This part carries a bench press that weighs 9.5 kg without it, pedal included, and may weigh 13 kg in all, on four rubber feet 20 mm high whose M5 screws enter it by 6.5 mm, within a bench space of 300 x 300 mm. Measured on its top face from the point midway between the columns, with x towards the user, it takes two 25 mm columns at y = ±40, each pulled down by an M8 screw from below; a 28 x 8 mm ball bearing at the origin, whose inner ring must turn freely; two bushes, 16 mm outside and 20 long, flush with the top at x = 54 and 114; and four springs, 11 mm outside and 14 long, at x = 64 and 104, y = ±20, which reach 4 mm into a table standing 5 mm above. The springs press with 50 N in all, and the press can push the table down onto this part with up to 1320 N, centred at x = 84. The face is wiped with ethanol, and 500 are needed a year.

Everything that must line up enters from the top, so I mill one flat plate and cut those seats together. At 500 a year a casting tool isn't worth it. The plate is 260 x 250 x 12 mm in 6061, about 2.0 kg; in steel it would be 5.9 kg and break the mass limit. It reaches 200 mm in front of the columns, which puts the table well inside the feet. Just in front of the bearing seat, at x = 14, the press bends the plate with 1320 N x 70 mm = 92 N m. Counting only the 105 mm of width that the columns span, 12 mm of thickness keeps that to 37 MPa, and 6061-T6 yields at 240 or more.

The columns stand in 25 mm sockets 2 mm deep, which leaves 10 mm of plate for each M8 screw to clamp. The bearing seat is 8 mm deep, with a 24 mm hole below it, so that only the outer ring touches. The bushes are longer than the plate is thick and hang 8 mm below it, inside the height of the feet. The spring seats are 12 mm wide and 5 deep: 14 less the 5 mm gap and the 4 mm in the table. The foot threads are blind, so the top stays easy to wipe.

The part in FreeCAD (millimetres):

```python
"""Base. The origin lies on the underside, midway between the columns; the top face is at z = BASE_T."""

import FreeCAD as App
import Part
from FreeCAD import Vector

PITCH = {4: 0.7, 5: 0.8, 6: 1, 8: 1.25, 10: 1.5}
CLEARANCE = {4: 4.5, 5: 5.5, 8: 9}
FOOT_TAP = (5, 8)
LEAD_IN = 0.6
REACH = 84  # from the columns to the crimping axis
FOOT_GRID = (216, 204)
BASE_L, BASE_W, BASE_T, BASE_R, BASE_X = 260, 250, 12, 28, 70
COLUMN_D = 25
COLUMN_Y = 40
SOCKET = 2
BEARING_D = 28
BEARING_T = 8
BEARING_RELIEF = 24
PIN_X = 30
PIN_BUSH_D = 16
SEAT_D = 12
SEAT_GRID = 40
SEAT_IN_BASE = 5


def grid(dx, dy, x=0):
    return [(x + i * dx / 2, j * dy / 2) for i in (-1, 1) for j in (-1, 1)]


def ahead(points):
    """Places round the crimping axis, counted from the columns."""
    return [(REACH + x, y) for x, y in points]


FEET = grid(*FOOT_GRID, BASE_X)
COLUMNS = [(0, -COLUMN_Y), (0, COLUMN_Y)]
PINS = [(-PIN_X, 0), (PIN_X, 0)]  # these and SEATS count from the crimping axis
SEATS = grid(SEAT_GRID, SEAT_GRID)


def slab(length, width, radius, height, x=0):
    box = Part.makeBox(length, width, height, Vector(x - length / 2, -width / 2, 0))
    corners = [e for e in box.Edges if abs(e.BoundBox.ZLength - height) < 1e-3]
    return box.makeFillet(radius, corners)


def holes(shape, points, d, z, depth):
    """Holes that reach from z up to z + depth."""
    for x, y in points:
        shape = shape.cut(Part.makeCylinder(d / 2, depth, Vector(x, y, z)))
    return shape


def tapped(shape, points, m, depth):
    """Tapped holes in the underside."""
    shape = holes(shape, points, m, 0, depth)
    return holes(shape, points, m - PITCH[m], 0, depth + 2 * PITCH[m])


def led_in(shape, points, d):
    """Seats for bushes, chamfered at the mouth."""
    shape = holes(shape, points, d, 0, BASE_T)
    for x, y in points:
        mouth = Vector(x, y, BASE_T - LEAD_IN)
        shape = shape.cut(Part.makeCone(d / 2, d / 2 + LEAD_IN, LEAD_IN, mouth))
    return shape


base = slab(BASE_L, BASE_W, BASE_R, BASE_T, BASE_X)
base = holes(base, COLUMNS, COLUMN_D, BASE_T - SOCKET, SOCKET)
base = holes(base, COLUMNS, CLEARANCE[8], 0, BASE_T)
base = holes(base, [(0, 0)], BEARING_D, BASE_T - BEARING_T, BEARING_T)
base = holes(base, [(0, 0)], BEARING_RELIEF, 0, BASE_T)
base = holes(base, ahead(SEATS), SEAT_D, BASE_T - SEAT_IN_BASE, SEAT_IN_BASE)
base = led_in(base, ahead(PINS), PIN_BUSH_D)
base = tapped(base, FEET, *FOOT_TAP)

result = base.removeSplitter()
Part.show(result)
```
